This closes the electronics bay of a small bomb disposal robot and forms its deck. Thirty are needed a year. Positions are from the centreline (x) and the front edge of the seat (y), in mm.

- Seat: 236 wide, 402 long, 5 below the deck. The opening is 220 wide, from y = 9 to 391. The hull's rim can be tapped where you want.
- A bridge with the robot's arm stands on the deck. Two M5 screws, reaching 8 deep, hold its rear at x = ±52, y = 67. The arm can pull up there with about 840 N in all.
- Two cable sockets, M16, at x = ±48, y = 98. Two aerials, M8, at x = ±100, y = 289.
- A grommet for a 7.5 hole at x = 0, y = 34.
- Rain and hosing from above; the joint must seal and still open for service.
- Keep it light.

Most of this deck only keeps water out; two spots carry an arm. So I mill it from 6061-T6 plate and leave metal only where something pulls. Thirty a year would not repay a casting pattern.

The skin is 2 mm over most of the bay and 4 mm at the rim. Under the bridge's screws stand two beams, 30 mm wide and 13 mm deep from the deck. They run out to 2 mm from the hull's walls, so the pull goes to the rim rather than into thin skin. Their M5 threads are blind and can't leak. Sockets and aerials get pads and bosses 8 mm deep for their threads.

A recess 1 mm deep under the rim takes a 1.5 mm foam gasket. The 1.5 mm lip left round it meets the seat and limits the squeeze to a third. Twenty countersunk M3 screws hold the rim down. A hollow panel rises 4 mm from the rear of the deck.

CAD program (CadQuery, mm):

```python
"""Lid."""

import cadquery as cq

SIDE = 118
LID_FRONT, LID_REAR, LID_T = 16, 418, 4
GASKET_GAP = 1
LID_LIP = 1.5
LID_SCREWS = [(s * x, y) for s in (1, -1) for x, y in [(35, 21), (95, 21), (114, 70), (114, 96), (114, 145), (114, 205), (114, 275), (114, 345), (85, 413), (35, 413)]]
AERIAL_X = 100
AERIAL_Y = 305
SOCKET_X, SOCKET_Y = 48, 114
SHOULDER_Y = 55
BRIDGE_REAR_SCREWS = [(-52, 28), (52, 28)]
PITCH = {2: 0.4, 2.5: 0.45, 3: 0.5, 4: 0.7, 5: 0.8, 6: 1, 8: 1.25, 12: 1.75}  # ISO 261 coarse
CLEAR = {2: 2.4, 2.5: 2.9, 3: 3.4, 4: 4.5, 5: 5.5, 6: 6.6}  # ISO 273 medium


def prism(corners, start, end):
    """A prism through corners (x, y), from z = start to end. A third number rounds that corner."""
    body = cq.Workplane("XY", origin=(0, 0, start)).polyline([c[:2] for c in corners]).close().extrude(end - start)
    for x, y, radius in (c for c in corners if len(c) > 2):
        corner = cq.selectors.NearestToPointSelector((x, y, (start + end) / 2))
        body = body.edges("|Z").edges(corner).fillet(radius)
    return body


def gasket_seat():
    return (
        cq.Workplane("XY", origin=(0, 0, -LID_T))
        .moveTo(0, (LID_FRONT + LID_REAR) / 2)
        .rect(2 * (SIDE - LID_LIP), LID_REAR - LID_FRONT - 2 * (0.3 + LID_LIP))
        .extrude(-GASKET_GAP)
        .edges("|Z")
        .fillet(7)
    )


def make_lid():
    """Its flat deck face lies at z = 0, and the raised panel stands 4 above it. The seat's front edge lies at y = 16, so each y here is 16 more than in the brief."""
    lid = (
        cq.Workplane("XY")
        .moveTo(0, (LID_FRONT + LID_REAR) / 2)
        .rect(2 * SIDE, LID_REAR - LID_FRONT - 2 * 0.3)
        .extrude(-LID_T - GASKET_GAP)
    )
    lid = lid.cut(gasket_seat())  # the lip that is left limits the gasket's squeeze
    lid = lid.union(prism([(-36, 140, 8), (36, 140, 8), (68, 190, 8), (68, 270, 8), (84, 330, 8), (84, 380, 6), (-84, 380, 6), (-84, 330, 8), (-68, 270, 8), (-68, 190, 8)], 0, 4))
    lid = lid.cut(prism([(-33, 145, 8), (33, 145, 8), (63, 191, 8), (63, 271, 8), (79, 331, 8), (79, 375, 8), (-79, 375, 8), (-79, 331, 8), (-63, 271, 8), (-63, 191, 8)], -LID_T, 2))
    half = [(90, 28, 8), (90, 64, 8), (30, 64, 5), (30, 132, 5), (90, 132, 8), (90, 402, 8)]
    lid = lid.cut(prism(half + [(-x, y, r) for x, y, r in half[::-1]], -LID_T, -2))
    for s in (1, -1):  # pads under the sockets, and beams that take the pull of the bridge's screws to the hull's walls
        lid = lid.union(prism([(s * 35, 68, 5), (s * 108, 68, 5), (s * 108, 98, 5), (s * 61, 98, 5), (s * 61, 127, 12), (s * 35, 127, 12)], -8, -LID_T))
        lid = lid.union(prism([(s * 40, 68, 5), (s * 108, 68, 5), (s * 108, 98, 5), (s * 40, 98, 5)], -13, -8))
    lid = lid.pushPoints(LID_SCREWS).cskHole(CLEAR[3], 2 * 1.12 * 3, 90)  # ISO 10642 heads
    bridge, aerials = [(x, SHOULDER_Y + y) for x, y in BRIDGE_REAR_SCREWS], [(s * AERIAL_X, AERIAL_Y) for s in (1, -1)]
    lid = lid.union(cq.Workplane("XY").pushPoints(aerials).circle(7.5).extrude(-8))  # bosses for the threads
    return (
        lid.pushPoints(bridge)
        .hole(5 - PITCH[5], 9 + 3 * PITCH[5])  # the core is drilled three pitches deeper
        .pushPoints(bridge)
        .hole(5, 9)
        .pushPoints([(s * SOCKET_X, SOCKET_Y) for s in (1, -1)])
        .hole(16)
        .pushPoints(aerials)
        .hole(8)
        .pushPoints([(0, SHOULDER_Y - 5)])
        .hole(7.5)
    )


result = make_lid()
```
